Each side of a rover is a hollow rocker, and this is its outer wall. Datum: pivot axis, y along the rocker, z up. Both ends are alike.

- The inner wall's inside face is 150 away.
- Lid and belly lie on z ±110, with M4 screws 15 from this wall's outside, at y ±75, ±205 and ±330; on top also ±394, for the end lid. Those at ±330 go through the wall's flanges into a bulkhead's threads.
- Pivot plate: M5 at (±63, ±76) and (±86, ±93).
- Steering housing, z 45 to 158, flush from y 613. Sleeves 8 across at y 589 and 604, z 54 and 149; M6 at y 604, z 94 and 110.
- Liner and end lid: M4 at about (559, 142), (534, 28), (455, -38), (390, -80).
- Tyre: radius 254 about (705, -301).
- Loads: 1,962 N upward at a wheel; 1,030 N m of twist.
- Four a year, for either side of the rover.

Twist decides the construction. Just behind the steering housing the box is smallest, about 153 × 120 mm. End lid and liner aren't screwed to the housing, so there the two walls carry the twist alone, as a couple: 1,030,000 / 153 = 6,730 N each, or 6,730 / (120 × 3.04) = 18 MPa of shear, which is little for 5052. The couple also bends each wall in its own plane. Even if lids, belly and liner give no help between the sleeves and the pivot plate's screws, that is 6,730 × (596 - 86) = 3,430,000 N mm on a flanged section of about 35,000 mm³, or 98 MPa, and the wheel's upward load adds 17. 5052-H32 yields at 160 or more, so the wall holds. The thickness is there for this bending and for the holes: the dowel sleeves bear on it.

I cut it on the laser and bend it on the brake, which needs no special tooling. Only the sleeves' holes need more: the laser leaves them at 7.5 mm, and they are reamed to 8 through skin and housing together, so that every sleeve bears. 5052 takes the 4 mm inside radius without cracking, as 6061-T6 might not.

Flanges 22 mm wide turn inward along the straight middle and stiffen the edges. They hold clinch nuts for the lid and belly, since 3 mm of aluminium is too thin for lasting M4 threads. The flanges stop at y 404 above and 342 below, with reliefs, where the top begins to rise and the wheel arch starts. Beyond that the lower edge follows the liner round the tyre.

The outline is symmetrical about the pivot, so one piece serves both rockers.

The part in CadQuery (millimetres):

```python
"""Outer skin. z = 0 is the outside; the flanges point inward."""

import math
import cadquery as cq

HALF_BASE = 705
THIN = 2.28
SKIN = 3.04
THIN_BEND, SKIN_BEND, RELIEF = 2.5, 4, 3.5
CLEAR = {3: 3.4, 4: 4.5, 5: 5.5, 6: 6.6, 8: 9, 10: 11}
CLINCH_HOLE = 5.4  # for a self-clinching nut M4
HOUSING_H = 113
HOUSING_BACK = -125
SLEEVE_SCREWS, MIDDLE_SCREWS = [(-101, 9), (-116, 9), (-101, 104), (-116, 104)], [(-101, 49), (-101, 65)]
SLEEVE_D = 8
ROCKER_IN, ROCKER_MID, ROCKER_END_LOW = 75, 110, 45  # between the skins, over the flanges, under the steering housings
ROCKER_OUT = ROCKER_IN + SKIN
ROCKER_END_TOP = ROCKER_END_LOW + HOUSING_H
SKIN_END = 613
SLOPE_FOOT = 409
SLOPE_TOP = 538
FLANGE_W, TOP_FLANGE, LOW_FLANGE, FLANGE_SCREW_X = 22, 404, 342, 63
LID_SCREWS_Y, BELLY_SCREWS_Y, LIP_SCREW_Y = (75, 205), (75, 205), 394
ARCH_START, ARCH_SLOPE = (612, 42.5), 15
ARCH = [22, (15, 150), 30, (16, 150), 84, (-26, THIN_BEND), 85]  # flats, and bends as (angle, inside radius)
ARCH_TABS = (2, 4, 6)
TAB_HOLE = 16
PIVOT_SCREWS = [(63, 76), (86, 93)]
BULKHEAD_Y = 330
SIDES = (1, -1)


def quad(x, y):
    return [(a * x, b * y) for a in SIDES for b in SIDES]


def fold_line(path):
    """Walks along the arch from its start, on the liner's lower face. Gives (x, y, heading) at each step's start, and at the end."""
    x, y = ARCH_START
    heading = 180 + ARCH_SLOPE
    places = [(x, y, heading)]
    for step in path:
        if isinstance(step, tuple):
            angle, radius = step
            if angle < 0:
                radius += THIN
            length = 2 * radius * math.sin(math.radians(abs(angle) / 2))
        else:
            angle, length = 0, step
        along = math.radians(heading + angle / 2)
        x, y = x + length * math.cos(along), y + length * math.sin(along)
        heading += angle
        places.append((x, y, heading))
    return places


ARCH_PLACES = fold_line(ARCH)
LID_SLOPE = math.atan2(ROCKER_END_TOP - ROCKER_MID - THIN, SLOPE_TOP - SLOPE_FOOT)
LID_CORNER = (THIN_BEND + THIN) * math.tan(LID_SLOPE / 2)
PIVOT_HOLES = [p for corner in PIVOT_SCREWS for p in quad(*corner)]


def tab_screws():
    """Where the liner's and the end lid's tabs are screwed to the skin, at its +x end."""
    points = []
    for k in ARCH_TABS:
        x, y, heading = ARCH_PLACES[k]
        c, s = math.cos(math.radians(heading)), math.sin(math.radians(heading))
        points.append((x + ARCH[k] / 2 * c + TAB_HOLE * s, y + ARCH[k] / 2 * s - TAB_HOLE * c))
    lid_end = HALF_BASE + HOUSING_BACK - 0.5
    points.append(((lid_end + SLOPE_TOP + LID_CORNER) / 2, ROCKER_END_TOP - TAB_HOLE))
    return points


def skin_flat():
    """The flat between the skin's two bends, with x along the rocker and y up."""
    half = cq.Workplane("XY").moveTo(*ARCH_START)
    for step, (x, y, _) in zip(ARCH, ARCH_PLACES[1:]):
        half = half.tangentArcPoint((x, y), relative=False) if isinstance(step, tuple) else half.lineTo(x, y)
    half = (
        half.hLineTo(LOW_FLANGE + RELIEF)
        .lineTo(LOW_FLANGE + RELIEF, 2 - EDGE)
        .lineTo(LOW_FLANGE, 2 - EDGE)
        .lineTo(LOW_FLANGE, -EDGE)
        .lineTo(0, -EDGE)
        .lineTo(0, EDGE)
        .lineTo(TOP_FLANGE, EDGE)
        .lineTo(TOP_FLANGE, EDGE - 2)
        .lineTo(TOP_FLANGE + RELIEF, EDGE - 2)
        .lineTo(TOP_FLANGE + RELIEF, ROCKER_MID + THIN)
        .lineTo(SLOPE_FOOT, ROCKER_MID + THIN)
        .lineTo(SLOPE_TOP, ROCKER_END_TOP)
        .lineTo(SKIN_END, ROCKER_END_TOP)
        .lineTo(SKIN_END, ARCH_START[1])
        .close()
        .extrude(SKIN)
    )
    return half.union(half.mirror("YZ"))


def flange(side, half_width):
    """The upper (+1) or lower (-1) flange with its bend."""
    outer = SKIN_BEND + SKIN
    q = math.sqrt(0.5)
    return (
        cq.Workplane("YZ")
        .moveTo(side * EDGE, 0)
        .threePointArc((side * (EDGE + outer * q), outer - outer * q), (side * ROCKER_MID, outer))
        .lineTo(side * ROCKER_MID, FLANGE_W)
        .lineTo(side * (ROCKER_MID - SKIN), FLANGE_W)
        .lineTo(side * (ROCKER_MID - SKIN), outer)
        .threePointArc((side * (EDGE + SKIN_BEND * q), outer - SKIN_BEND * q), (side * EDGE, SKIN))
        .close()
        .extrude(half_width, both=True)
    )


def flange_holes(side, d, along):
    return (
        cq.Workplane("XZ", origin=(0, side * ROCKER_MID, ROCKER_OUT - FLANGE_SCREW_X))
        .pushPoints([(e * x, 0) for e in SIDES for x in along])
        .circle(d / 2)
        .extrude(side * SKIN)
    )


def skin_holes():
    """(diameter, points) of the holes in the skin's side."""
    holes = [(CLEAR[5], PIVOT_HOLES), (CLEAR[4] + 0.5, [(s * x, y) for s in SIDES for x, y in tab_screws()])]
    holes += [(d, [(s * (HALF_BASE + y), ROCKER_END_LOW + z) for s in SIDES for y, z in points]) for d, points in ((SLEEVE_D, SLEEVE_SCREWS), (CLEAR[6], MIDDLE_SCREWS))]
    return holes


EDGE = ROCKER_MID - SKIN_BEND - SKIN

skin = skin_flat()
for s, half, nuts in ((1, TOP_FLANGE, LID_SCREWS_Y + (LIP_SCREW_Y,)), (-1, LOW_FLANGE, BELLY_SCREWS_Y)):
    skin = skin.union(flange(s, half))
    skin = skin.cut(flange_holes(s, CLEAR[4], [BULKHEAD_Y]))
    skin = skin.cut(flange_holes(s, CLINCH_HOLE, nuts))
for d, points in skin_holes():
    skin = skin.cut(cq.Workplane("XY").pushPoints(points).circle(d / 2).extrude(SKIN))

result = skin
```
